The fixed contact of a small knife switch sits flat on the inside of a battery tray's end wall, held by a 2.5 mm eyelet, which is the datum. A lever pivots 15.4 mm to one side at the same height. Its blade, 0.4 mm thick and 3 mm wide, swings down along the wall and stops level, with its tip 4.4 mm from the datum. The clip must press on it with a few newtons, let it in without catching, and carry 0.23 A at 3 V. Room is tight: a fin's face is 7.1 mm away toward the lever, the tray's floor is 7.2 mm below, and a cell's shoulder may come within 1.8 mm of the wall. The quantity is 50,000 a year.

Phosphor bronze is both spring and conductor, so one stamped piece 0.4 mm thick does the work, with nickel plating.

A short straight finger from the eyelet would be too stiff to lift by the blade's 0.4 mm. The clip therefore runs the long way round: down from the eyelet, across above the floor, and up again as a 2.6 mm wide tongue centred 5.5 mm toward the lever. It ends 7 mm below the datum and 6.8 mm to the side, just inside the floor and the fin. I expect about 2.5 N on the blade, to be measured.

The tongue's end flares out by 20 degrees and leaves a mouth of about 0.6 mm for the 0.4 mm blade. The flared tip stands 1.0 mm off the wall, and about 1.4 mm once lifted, before any tilt. That is close to the 1.8 mm limit, so the flare cannot be much larger.

The part in CadQuery (millimetres):

```python
"""Switch clip. The tongue lies flat on the holder's wall; the blade enters under its flared end and lifts it by its own thickness."""

import math

import cadquery as cq

EYELET_HOLE = 2.6
CONTACT_T, RING_R = 0.4, 3.1
TONGUE_X, TONGUE_W, TONGUE_ROOT, TONGUE_TOP, TONGUE_ANGLE, TONGUE_R = -5.5, 2.6, -0.7, 0.8, 20, 1.6
CLIP_LOW, CLIP_ARM, CLIP_STEM = -7, 1.8, 2.4

left, stem = TONGUE_X - TONGUE_W / 2, CLIP_STEM / 2


def bend(r, angle):
    """The point (y, z) of the tongue's bend at radius r, angle degrees from its root."""
    a = math.radians(angle)
    return TONGUE_ROOT + r * math.sin(a), CONTACT_T + TONGUE_R - r * math.cos(a)


clip = (
    cq.Workplane("XY")
    .polyline([
        (left, TONGUE_ROOT), (left, CLIP_LOW), (stem, CLIP_LOW), (stem, 0),
        (-stem, 0), (-stem, CLIP_LOW + CLIP_ARM), (left + TONGUE_W, CLIP_LOW + CLIP_ARM), (left + TONGUE_W, TONGUE_ROOT),
    ])
    .close()
    .extrude(CONTACT_T)
    .edges("|Z")
    .filter(lambda e: e.Center().y < CLIP_LOW + CLIP_ARM + 0.01)
    .fillet(0.4)
)
ring = cq.Workplane("XY").circle(RING_R).extrude(CONTACT_T)
eyelet = cq.Workplane("XY").circle(EYELET_HOLE / 2).extrude(CONTACT_T)

# The flared end: a bend, then a straight tip
outer_r, length = TONGUE_R + CONTACT_T, TONGUE_TOP - TONGUE_ROOT
dy = length * math.cos(math.radians(TONGUE_ANGLE))
dz = length * math.sin(math.radians(TONGUE_ANGLE))
tongue = (
    cq.Workplane("YZ", origin=(left, 0, 0))
    .moveTo(*bend(outer_r, 0))
    .threePointArc(bend(outer_r, TONGUE_ANGLE / 2), bend(outer_r, TONGUE_ANGLE))
    .line(dy, dz)
    .lineTo(bend(TONGUE_R, TONGUE_ANGLE)[0] + dy, bend(TONGUE_R, TONGUE_ANGLE)[1] + dz)
    .line(-dy, -dz)
    .threePointArc(bend(TONGUE_R, TONGUE_ANGLE / 2), bend(TONGUE_R, 0))
    .close()
    .extrude(TONGUE_W)
)

result = clip.union(ring).cut(eyelet).union(tongue)
```
